The whole weight of a vacuum lifter and its sheet hangs on one round bar across the top of its frame. A lug at each end holds that bar. The datum is the bar's axis.

Requirements:
- Bar 30 mm in diameter. It must slide out lengthwise when the sling is changed.
- A 5 mm cross pin, 40 long, keeps the bar in place. The bar's hole for it runs fore and aft, 304 mm from the frame's middle.
- The lug stands on a 40 mm square post, whose top is 75 mm below the axis and whose outer face is 310 mm from the middle.
- It closes the open end of a 40 mm square rail, which lies from 75 to 35 mm below the axis.
- A 25 mm square tube meets its outer side, centred 47.5 mm below the axis.
- Pull 4.6 kN at proof load, swinging up to 20 degrees fore and aft.
- Twelve a year.

One flat plate can do all three jobs: stand on the post, shut the rail and hold the bar. I cut it by laser from 12 mm S235, and its outer side lies flush with the post. The foot is 40 mm wide, like both tubes, so the welds run along matching edges.

Above the rail the outline runs by tangents into a 26 mm radius round the bar. The hole is 30.4 mm, so the bar slides through by hand. The cross pin's 5 mm hole runs through the plate's edge at the bar's height, at mid-thickness. That makes this the weakest section: (52 - 30.4) x (12 - 5) = 151 mm², or 30 MPa at 4.6 kN. The swing stays in the plate's own plane, where it is stiff.

The pin hole is drilled after welding, when the bar's true position is known. The lug is painted with the frame.

The part in build123d (millimetres):

```python
"""Lifting lug. Closes the top rail's end and carries the lifting bar."""

import math
from collections import namedtuple
from build123d import *

PIVOT_DROP = 75  # down the post, from the level of the beam's middle to the tilt axis
MAST_TUBE = 40
WALL = 3
POST_X = 290
POST_TOP = 910
MID_POST_X = 115
LUG_T = 12
LIFT_BAR_D, LIFT_BAR_Z, LIFT_LUG_R = 30, 985, 26
COLLAR_D, COLLAR_T = 42.4, 14  # the sling's legs pull their eyes against these
CROSS_PIN_D = 5
SLING_X = 168
SLING_W = 38
EAR_TUBE = 25
EAR_OUT = 100
TRAY_TUBE_L = 220
TANK_CAP_T, TANK_PORT = 8, -65  # the port lies in the cap's lower front corner
SHELF_T = 10
BOSS_D, BOSS_L = 30, 44
PIN_D = 20
LUG_HOLE = PIN_D + 0.25  # drilled before welding, with play for the weld's pull
PIN_BUSH_OD = 23
SLIP = 0.2  # play of a round piece in a cut or drilled hole
CYL_LUG_T = 10
CRANK_PIN_Y = 10
CRANK_PIN_Z = 96
CRANK_T = 15
BEAM = 90
BEAM_WALL = 4
STOP_X = 900
SCREW_PAD_T = 10
SCREW_PAD_HOLE = 8
ARM = 45
ARM_SLOT = 21
WING_CLAMP_X = 805
TOMMY_X = (545, 860)
CLAMP_BOSS_H = 17
TOMMY_L = 100
TOMMY_HEAD_D = 20
TOMMY_HEAD_H = 24
TOMMY_BAR_D = 10
HANDLE_X = 300
HANDLE_D = 22
SOCKET_D, SOCKET_BORE, SOCKET_L, KNOB_Y = 40, 23, 80, -105
PIPE_Y = -67
PIPE_Z = 38
BRANCH_X = 637
BRANCH_Z = 70
PIPE_TAP_L = 11.5
BLOCK_W, BLOCK_D, BLOCK_H, BLOCK_FOOT, BLOCK_BOLT_Z = 30, 30, 81, 9, 19
STAY_X = 546
STAY_T = 12
CLIP_BORE = 16.6
CLIP_LINER = 2
CLIP_T = 1
CLIP_SCREW_X = 18
MANIFOLD, MANIFOLD_H, MANIFOLD_L, GAUGE_X, AIRWAY = 25, 25, 170, 50, 8.5
END_MANIFOLD_W = 40
END_MANIFOLD_L = 100
END_MANIFOLD_H = 30
END_BORE_X, END_BORE_Z, END_GAUGE_Y, END_BOLT_X = -7, 13, 26, 10
BAR_BOLT_Z = (470, 495)
TONGUE_W = 43
BAR_T = 12
BAR_FOOT = 225
GUIDE_PLATE_T = 8
GUIDE_BOLT_Z = (284, 324)
GUIDE_H = 70
SLEEVE_D = 36
SLEEVE_FOOT = 212
SLEEVE_TOP = 307
POCKET_H = 52
SPIGOT_L = 15
BUSH_OD = 18
WING_T = 8
STOP_KNOB_X = 37
FORK_D = 35
FORK_TOP = 117
FORK_SLOT = 14.2
FORK_SLOT_TOP = 93
SWIVEL_Z = 68
BALL_BORE = 10
BALL_OD = 22
PAD_LUG_T = 8
PAD_BOLT_X = 64
PLATE_Z = 12
PAD_SEAT_Z = 36
BOSS_TOP = 27
PORT_Y = 60
RING_T = 4
RING_PCD = 150
RING_COUNT = 8
LAND_H = 3.2
VALVE_BLOCK_L = 110
VALVE_BLOCK_H = 35
VALVE_BORE_Y = -7
VALVE_BORE_Z = 22
VALVE_BOLT_X = 17
VALVE_BOLT_Y = 15
BOX_BOSS_H = 8
PANEL_T = 4
EARTH_AT = (-126, -24)
RAIL_Y = (-63, 40)
RAIL_SCREW_X = 128
POST_OUT = POST_X + MAST_TUBE / 2
MAST_TOP = POST_TOP + MAST_TUBE
EAR_TOP_L = EAR_OUT - EAR_TUBE / 2
LOWER_Z = -(BEAM + ARM) / 2
UPPER_Z = LOWER_Z + ARM + ARM_SLOT
BLOCK_BACK = BEAM / 2 + SCREW_PAD_T
CLIP_R, ARM_TOP = CLIP_BORE / 2 + CLIP_LINER + CLIP_T, UPPER_Z + ARM / 2
STAY_REACH, STAY_H = BRANCH_X - STAY_X, BRANCH_Z - CLIP_R - ARM_TOP
SLEEVE_L = SLEEVE_TOP - SLEEVE_FOOT
LAND_Z = PLATE_Z - LAND_H
COLLAR_X, LIFT_PIN_X = SLING_X - (SLING_W + COLLAR_T) / 2, POST_OUT - LUG_T / 2
X, Y, Z = Vector(1, 0, 0), Vector(0, 1, 0), Vector(0, 0, 1)
UP = (Align.CENTER, Align.CENTER, Align.MIN)


def on(point, way=Z, across=None):
    """A place at point, with its z along way."""
    way = Vector(way).normalized()
    return Location(Plane(origin=point, x_dir=across or (Y if abs(way.X) > 0.9 else X), z_dir=way))


THREADS = {  # major diameter, pitch, tap drill; G is ISO 228, and Rp of ISO 7-1 has the same sizes
    "M4": (4, 0.7, 3.3), "M5": (5, 0.8, 4.2), "M6": (6, 1, 5), "M8": (8, 1.25, 6.8), "M10": (10, 1.5, 8.5), "M12": (12, 1.75, 10.2), "M16": (16, 2, 14),
    "G1/8": (9.728, 0.907, 8.8), "G1/4": (13.157, 1.337, 11.8), "G3/8": (16.662, 1.337, 15.25)}
CLEAR = {"M4": 4.5, "M5": 5.5, "M6": 6.6, "M8": 9, "M10": 11, "M12": 13, "M16": 16.2}
VENT = 4  # lets the air out of a tube that is welded shut
Drilled = namedtuple("Drilled", "at along d depth thread thread_depth ream sink", defaults=(None, 0, False, 0))


def tapped(at, along, size, depth):
    """A blind thread, with two pitches of drilled hole under it."""
    return Drilled(at, along, THREADS[size][2], round(depth + 2 * THREADS[size][1], 1), size, depth)


def tapped_through(at, along, size, wall):
    return tapped(at, along, size, round(wall + 2.5 * THREADS[size][1], 1))


def vent(at, along):
    return Drilled(at, along, VENT, 2 * WALL)


def pinned(width, z):
    """A hole along x for a cross pin."""
    return Drilled((-width / 2, 0, z), X, CROSS_PIN_D, width + 2)


def drill(holes):
    """Cuts the holes, each with its drill point, from the part that is being built."""
    for hole in holes:
        with Locations(on(hole.at, hole.along)):
            Cylinder(hole.d / 2, hole.depth, align=UP, mode=Mode.SUBTRACT)
            with Locations((0, 0, hole.depth)):
                Cone(hole.d / 2, 0, hole.d / 2 / math.tan(math.radians(59)), align=UP, mode=Mode.SUBTRACT)
            if hole.thread:
                Cylinder(THREADS[hole.thread][0] / 2, hole.thread_depth, align=UP, mode=Mode.SUBTRACT)
            if hole.sink:
                Cone(hole.sink / 2, 0, hole.sink / 2, align=UP, mode=Mode.SUBTRACT)


SIDES = (-1, 1)
RING_SCREWS = [Vector(RING_PCD / 2, 0, 0).rotate(Axis.Z, 360 / RING_COUNT * k) for k in range(RING_COUNT)]
BORE_Y = PIPE_Y + BLOCK_BACK
HOLES = {
    "Post": [Drilled((-MAST_TUBE / 2, 0, -PIVOT_DROP), X, BOSS_D + SLIP, MAST_TUBE + 2)],
    "Top rail": [vent((0, MAST_TUBE / 2, 0), -Y)],
    "Bottom rail": [vent(((MID_POST_X + POST_X) / 2, 0, -MAST_TUBE / 2), Z)],
    "Mid post": [vent((0, MAST_TUBE / 2, MAST_TUBE), -Y)],
    "Box rail": [vent((0, MAST_TUBE / 2, 0), -Y)],
    "Box boss": [tapped_through((0, 0, BOX_BOSS_H), -Z, "M6", BOX_BOSS_H)],
    "Lifting lug": [pinned(2 * LIFT_LUG_R, LUG_T / 2)],
    "Lifting bar": [pinned(LIFT_BAR_D, s * x) for s in SIDES for x in (COLLAR_X, LIFT_PIN_X)],
    "Sling collar": [pinned(COLLAR_D, COLLAR_T / 2)],
    "Ear top": [vent((EAR_TOP_L / 2, 0, -EAR_TUBE / 2), Z)],
    "Tray tube": [vent((0, TRAY_TUBE_L / 2, -MAST_TUBE / 2), Z)],
    "Tank port cap": [tapped_through((TANK_PORT, TANK_PORT, TANK_CAP_T), -Z, "G1/4", TANK_CAP_T)],
    "Valve shelf": [tapped_through((s * VALVE_BOLT_X, VALVE_BOLT_Y, SHELF_T), -Z, "M6", SHELF_T) for s in SIDES],
    "Pivot boss": [Drilled((0, 0, 0), Z, PIN_BUSH_OD, BOSS_L + 3, ream=True, sink=PIN_BUSH_OD + 1), Drilled((0, 0, BOSS_L), -Z, PIN_BUSH_OD - 1, 2, sink=PIN_BUSH_OD + 1)],
    "Cylinder lug": [Drilled((0, 0, CYL_LUG_T), -Z, LUG_HOLE, CYL_LUG_T + 3)],
    "Pivot lug": [Drilled((0, 0, LUG_T), -Z, LUG_HOLE, LUG_T + 3)],
    "Crank plate": [Drilled((CRANK_PIN_Y, CRANK_PIN_Z, CRANK_T), -Z, PIN_BUSH_OD, CRANK_T + 3, ream=True)],
    "Beam": [hole for s in SIDES for hole in (
        *(Drilled((s * x, 0, BEAM / 2), -Z, CLEAR["M12"], 2 * BEAM_WALL) for x in (WING_CLAMP_X, *TOMMY_X)), Drilled((s * STOP_X, 0, -BEAM / 2), Z, CLEAR["M12"], 2 * BEAM_WALL))],
    "Screw pad": [tapped_through((s * SCREW_PAD_HOLE, 0, SCREW_PAD_T), -Z, "M6", SCREW_PAD_T) for s in SIDES],
    "Arm tube": [vent((0, ARM, -ARM / 2), Z)],
    "Clamp boss": [tapped_through((0, 0, CLAMP_BOSS_H), -Z, "M12", CLAMP_BOSS_H)],
    "Tommy screw": [Drilled((-TOMMY_HEAD_D / 2, 0, TOMMY_L - TOMMY_HEAD_H / 2), X, TOMMY_BAR_D + SLIP, TOMMY_HEAD_D + 2)],
    "Handle socket": [Drilled((0, 0, SOCKET_L), -Z, SOCKET_BORE, SOCKET_L + 2), tapped_through((SOCKET_D / 2, 0, -KNOB_Y - BEAM / 2), -X, "M8", (SOCKET_D - SOCKET_BORE) / 2 + 1)],
    "Handle rung": [vent((0, 0, -HANDLE_D / 2), Z), *(Drilled((s * HANDLE_X, -HANDLE_D / 2, 0), Y, HANDLE_D, HANDLE_D + 2) for s in SIDES)],  # the ends are coped to the loop
    "Pipe block": [
        Drilled((0, BORE_Y, BLOCK_FOOT + BLOCK_H), -Z, 8, BLOCK_FOOT + BLOCK_H - PIPE_Z), tapped((0, BORE_Y, BLOCK_FOOT + BLOCK_H), -Z, "G1/4", 9),
        Drilled((-BLOCK_W / 2, BORE_Y, PIPE_Z), X, THREADS["G3/8"][2], BLOCK_W + 2), *(tapped((s * BLOCK_W / 2, BORE_Y, PIPE_Z), -s * X, "G3/8", PIPE_TAP_L) for s in SIDES),
        Drilled((0, 0, BRANCH_Z), -Y, THREADS["G3/8"][2], BLOCK_D + 2), tapped((0, 0, BRANCH_Z), -Y, "G3/8", PIPE_TAP_L), tapped((0, -BLOCK_D, BRANCH_Z), Y, "G3/8", PIPE_TAP_L),
        *(Drilled((s * SCREW_PAD_HOLE, -BLOCK_D, BLOCK_BOLT_Z), Y, CLEAR["M6"], BLOCK_D + 2) for s in SIDES)],
    "Branch manifold": [
        *(Drilled((s * MANIFOLD_L / 2, 0, 0), -s * X, AIRWAY, MANIFOLD_L / 2) for s in SIDES), *(tapped((s * MANIFOLD_L / 2, 0, 0), -s * X, "G1/4", 9.5) for s in SIDES),
        tapped((0, -MANIFOLD / 2, 0), Y, "G3/8", PIPE_TAP_L), *(tapped((s * GAUGE_X, 0, MANIFOLD_H / 2), -Z, "G1/8", 13.5) for s in SIDES)],
    "End manifold": [
        *(Drilled((END_BORE_X, s * END_MANIFOLD_L / 2, END_BORE_Z), -s * Y, AIRWAY, END_MANIFOLD_L / 2) for s in SIDES),
        *(tapped((END_BORE_X, s * END_MANIFOLD_L / 2, END_BORE_Z), -s * Y, "G1/4", 9.5) for s in SIDES), tapped((-END_MANIFOLD_W / 2, 0, END_BORE_Z), X, "G1/4", 9.5),
        *(tapped((END_BORE_X, s * END_GAUGE_Y, END_MANIFOLD_H), -Z, "G1/8", 14) for s in SIDES),
        *(Drilled((END_BOLT_X, s * SCREW_PAD_HOLE, END_MANIFOLD_H), -Z, CLEAR["M6"], END_MANIFOLD_H + 2) for s in SIDES)],
    "Valve manifold": [
        *(Drilled((s * VALVE_BLOCK_L / 2, VALVE_BORE_Y, VALVE_BORE_Z - 2), -s * X, 10, VALVE_BLOCK_L / 2) for s in SIDES),
        *(tapped((s * VALVE_BLOCK_L / 2, VALVE_BORE_Y, VALVE_BORE_Z - 2), -s * X, "G3/8", PIPE_TAP_L) for s in SIDES),
        tapped((0, VALVE_BORE_Y, VALVE_BLOCK_H), -Z, "G1/4", 9.5),
        *(Drilled((s * VALVE_BOLT_X, VALVE_BOLT_Y, VALVE_BLOCK_H), -Z, CLEAR["M6"], VALVE_BLOCK_H + 2) for s in SIDES)],
    "Pipe stay": [tapped((STAY_REACH - CLIP_SCREW_X, STAY_H, STAY_T / 2), -Y, "M6", 12)],
    "Tongue": [tapped((TONGUE_W, 0, 0), -X, "M10", 23)],
    "Hanger bar": [*(tapped_through((0, -BAR_T / 2, z), Y, "M8", BAR_T) for z in BAR_BOLT_Z), *(Drilled((0, -BAR_T / 2, z), Y, CLEAR["M8"], BAR_T + 2) for z in GUIDE_BOLT_Z)],
    "Guide plate": [tapped_through((0, z - BAR_FOOT, GUIDE_PLATE_T), -Z, "M8", GUIDE_PLATE_T) for z in GUIDE_BOLT_Z],
    "Guide tube": [Drilled((0, 0, GUIDE_H / 2), -Z, SLEEVE_D + SLIP, GUIDE_H + 2)],
    "Guide sleeve": [Drilled((0, 0, -SPIGOT_L), Z, BUSH_OD, SPIGOT_L + SLEEVE_L - POCKET_H + 3, ream=True, sink=BUSH_OD + 1)],
    "Wing plate": [tapped_through((s * STOP_KNOB_X, 0, WING_T), -Z, "M8", WING_T) for s in SIDES],
    "Fork": [
        tapped_through((0, 0, FORK_TOP), -Z, "M16", FORK_TOP - FORK_SLOT_TOP), Drilled((0, FORK_D / 2, SWIVEL_Z), -Y, BALL_BORE, FORK_D / 2 - 2, ream=True),
        tapped_through((0, -FORK_D / 2, SWIVEL_Z), Y, "M8", (FORK_D - FORK_SLOT) / 2)],
    "Pad lug": [Drilled((0, 0, PAD_LUG_T), -Z, BALL_OD, PAD_LUG_T + 3, ream=True)],
    "Pad plate": [
        *(tapped(p + LAND_Z * Z, Z, "M5", 7.5) for p in RING_SCREWS), *(tapped((s * PAD_BOLT_X, 0, PAD_SEAT_Z), -Z, "M8", 16) for s in SIDES),
        tapped_through((0, PORT_Y, BOSS_TOP), -Z, "G1/4", BOSS_TOP - LAND_Z)],
    "Clamp ring": [Drilled(p, Z, CLEAR["M5"], RING_T + 2, sink=11.2) for p in RING_SCREWS],
    "Mounting plate": [*(tapped_through((s * RAIL_SCREW_X, y, PANEL_T), -Z, "M4", PANEL_T) for s in SIDES for y in RAIL_Y), tapped_through((*EARTH_AT, PANEL_T), -Z, "M4", PANEL_T)],
}


def tangent(point, centre, radius, side):
    """Where a line from point touches the circle; side 1 passes it on the left."""
    point, centre = Vector(point), Vector(centre)
    away = point - centre
    return centre + away.normalized().rotate(Axis.Z, -side * math.degrees(math.acos(radius / away.length))) * radius


foot, neck = POST_TOP - LIFT_BAR_Z, MAST_TOP - LIFT_BAR_Z
left, right = (tangent((s * MAST_TUBE / 2, neck), (0, 0), LIFT_LUG_R, -s) for s in SIDES)
with BuildPart() as lug:
    with BuildSketch():
        with BuildLine():
            Polyline(left, (-MAST_TUBE / 2, neck), (-MAST_TUBE / 2, foot), (MAST_TUBE / 2, foot), (MAST_TUBE / 2, neck), right)
            ThreePointArc(right, (0, LIFT_LUG_R), left)
        make_face()
        Circle(LIFT_BAR_D / 2 + SLIP, mode=Mode.SUBTRACT)
    extrude(amount=LUG_T)
    drill(HOLES["Lifting lug"])

result = lug.part
```
